Design the bearing holder for the tilt axis of a robot's head, one for each arm.

- Arm: 3 mm plate with a 28.2 mm hole and four M3 threads on a 36 mm circle. Its outer face is the datum.
- Bearing: 15 x 24 x 5 mm, fitted from outboard.
- A belt pulley turns 2.3 mm outboard of the datum.
- The head's hub faces the holder 14 mm inboard. A felt ring on it, squeezed to 2.2 mm, rubs on the holder and damps the head.
- From the hub a 4 mm hardened pin stands out 6 mm, at a radius of 12 mm. It must swing 45° freely and be stopped 3° beyond each end; in mid-swing it points at one of the screws.
- Loads: about 100 N radially, and 220 N from the pin on its stop.
- Yearly need: 2,000.

The holder is round apart from its stops, so I turn it from 6061-T6. The flange's inboard face, which lies on the arm, is cut from behind with a grooving tool in the same chucking as the bearing seat, which keeps the bearing square to the arm.

Only 2.3 mm lies between arm and pulley. The flange is therefore 2 mm thick and 45 mm across, with countersunk M3 screws whose heads end flush.

A 27.9 mm spigot passes the arm and ends 11.8 mm inboard of the datum. That leaves 2.2 mm to the hub, just right for the felt. The bearing seat is 23.99 mm, for a light press, and 5.5 mm deep, so the bearing lies 0.5 mm below the flange face. Behind it the bore narrows to 20 mm as a shoulder.

The wall left at the inner end lies where the pin swings. A milled notch, 5 mm deep, gives the pin 51° and makes the flanks the stops. The pin is round and the flank flat, so they touch along a line of 3.8 mm: 220 N / 3.8 mm = 58 N/mm, which on the pin's 2 mm radius gives a peak of about 730 MPa (Hertz). 6061-T6 begins to yield under such a line at about 460 MPa, so a hard stop leaves a mark. The mean of about 570 MPa stays below the alloy's hardness of about 930 MPa, so the mark is only some 0.1 mm wide and less than 0.01 mm deep, and the stop holds.

The part in CadQuery (millimetres):

```python
"""Pivot housing. z runs inboard from the flange's outboard face; the arm's outer face, the datum, lies at z = 2."""

import math
import cadquery as cq

TILT_UP, TILT_DOWN, OVERTRAVEL = 30, 15, 3
SHEET = 2
PIVOT_PCD = 36
PIVOT_ANGLES = (0, 90, 180, 270)
STOP_PIN_D = 4
CHAMFER = 0.5
PIVOT_HOUSING_OUT, PIVOT_HOUSING_IN, STOP_SLOT_DEPTH = [(45, 2), (27.9, 13.8)], [(23.99, 5.5), (20, 13.8)], 5  # 6802 bearing
COUNTERSINK = 6.8  # for ISO 10642 M3, whose heads lie under the head's pulley


def polar(r, angle):
    return r * math.cos(math.radians(angle)), r * math.sin(math.radians(angle))


def spun(*points):
    """A solid of revolution about z from (diameter, z) points."""
    return cq.Workplane("XZ").polyline([(d / 2, z) for d, z in points]).close().revolve(360, (0, 0), (0, 1))


STOP_ANGLE = (TILT_UP + TILT_DOWN) / 2 + OVERTRAVEL


def stop_slot():
    """The corners of the slot that the stop pin swings in."""
    c, s = polar(1, STOP_ANGLE)
    upper = [(r * c - STOP_PIN_D / 2 * s, r * s + STOP_PIN_D / 2 * c) for r in (6, 18)]
    return upper + [(x, -y) for x, y in upper[::-1]]


(flange_d, flange_top), (body_d, top) = PIVOT_HOUSING_OUT
(seat_d, seat_end), (bore_d, _) = PIVOT_HOUSING_IN
edge = CHAMFER * 0.6

housing = spun(
    (flange_d - 2 * CHAMFER, 0),
    (flange_d, CHAMFER),
    (flange_d, flange_top - CHAMFER),
    (flange_d - 2 * CHAMFER, flange_top),
    (body_d, flange_top),
    (body_d, top - CHAMFER),
    (body_d - 2 * CHAMFER, top),
    (bore_d + 2 * edge, top),
    (bore_d, top - edge),
    (bore_d, seat_end + edge),
    (bore_d + 2 * edge, seat_end),
    (seat_d, seat_end),
    (seat_d, edge),
    (seat_d + 2 * edge, 0),
)

housing = (
    housing.faces("<Z").workplane(origin=(0, 0, 0))
    .pushPoints([polar(PIVOT_PCD / 2, a) for a in PIVOT_ANGLES])
    .cskHole(3.4, COUNTERSINK, 90, depth=SHEET + 0.5)
)

slot = (
    cq.Workplane("XY").workplane(offset=top - STOP_SLOT_DEPTH)
    .polyline(stop_slot()).close()
    .extrude(STOP_SLOT_DEPTH)
)

result = housing.cut(slot)
```
